Between a vacuum tank and its control valve, a gauge and a pressure switch must read the tank's vacuum. This part connects all four.

- Tank side: a nipple with a male G1 thread, 14 mm long, bore 24 mm.
- Valve side: a male G1 thread, 14 mm long, bore 22 mm, on the same axis, pointing back at the tank. The valve and its fittings, about 5 kg, hang on this part.
- Gauge: male G1/4, 12 mm long, read from the side.
- Switch: male G1/4, 12 mm long, 36 mm across flats, standing upright.
- Air must pass from end to end without a marked throttle.
- Up to full vacuum, indoors; eight a year.

Four threads meet in one small body, so a drilled block is simpler than a string of tees and has fewer joints to leak. I saw it from 60 mm square 6061 bar, 70 mm long.

Each end is tapped G1, 18 mm deep, and a 20 mm bore joins them, close to the valve's own 22 mm. The block leaves 13 mm of wall beside the G1 threads, enough to carry the valve.

The two G1/4 ports sit at mid-length, one on the side and one on top, each with a 5 mm passage into the bore. The length follows from them: the end drillings go 24 mm deep, and about 4 mm of metal remains between each and the small threads. The 60 mm top gives the switch's hexagon a full seat.

The part in CadQuery (millimetres):

```python
"""Tank manifold."""

from math import radians, tan
import cadquery as cq

M8 = (8, 1.25)
M12 = (12, 1.75)
G1, G34, G12, G38, G14 = (33.25, 2.309), (26.44, 1.814), (20.96, 1.814), (16.66, 1.337), (13.16, 1.337)
MANIFOLD = 60
MANIFOLD_PORT = 55
MANIFOLD_PORTS = (((0, 0, 0), (0, 1, 0), (G1, 18, 24), (20, MANIFOLD_PORT + 8)),  # place, way, tap, passage; this row is not used here,
                  ((0, MANIFOLD_PORT, -MANIFOLD / 2), (0, 0, 1), (G1, 18, 24), None),  # nor is this one; the block takes those for
                  ((MANIFOLD / 2, MANIFOLD_PORT, 0), (-1, 0, 0), (G14, 14.5, 17), (5, 25)),  # the gauge,
                  ((0, MANIFOLD_PORT, MANIFOLD / 2), (0, 0, -1), (G14, 14.5, 17), (5, 25)))  # and the switch
TANK_BLOCK_L = 70
TANK_BLOCK_PORTS = (((0, 0, 0), (0, 1, 0), (G1, 18, 24), (20, TANK_BLOCK_L / 2 + 8)), ((0, TANK_BLOCK_L, 0), (0, -1, 0), (G1, 18, 24), None),
                    *[((x, TANK_BLOCK_L / 2, z), *port) for (x, _, z), *port in MANIFOLD_PORTS[2:]])


def core(thread):
    """The tap drill of a thread."""
    return {G1: 30.75, G34: 24.5, G12: 19, G38: 15.25, G14: 11.8, M8: 6.8, M12: 10.2}.get(thread, thread[0] - thread[1])


def rod(d, start, end):
    """A round bar between two points."""
    way = end - start
    return cq.Workplane(cq.Plane(origin=start, normal=way)).circle(d / 2).extrude(way.Length)


def drilled_hole(body, d, at, way, depth, point=118):
    """A blind hole with the drill's point."""
    at, way = cq.Vector(at), cq.Vector(way)
    end = at + way * depth
    tip = cq.Solid.makeCone(d / 2, 0, d / 2 / tan(radians(point / 2)), end, way)
    return body.cut(rod(d, at, end)).cut(cq.Workplane(obj=tip))


def blind_tap(body, tap, at, way, point=118):
    """A tapped blind hole: thread, its depth, the drill's depth."""
    (thread, depth, drilled), at, way = tap, cq.Vector(at), cq.Vector(way)
    body = body.cut(rod(thread[0], at, at + way * depth))
    return drilled_hole(body, core(thread), at, way, drilled, point)


length = TANK_BLOCK_L
ports = TANK_BLOCK_PORTS

block = cq.Workplane("XZ").rect(MANIFOLD, MANIFOLD).extrude(-length)
for at, way, tap, passage in ports:
    block = blind_tap(block, tap, at, way)
    if passage:
        block = drilled_hole(block, passage[0], at, way, passage[1])

result = block
```
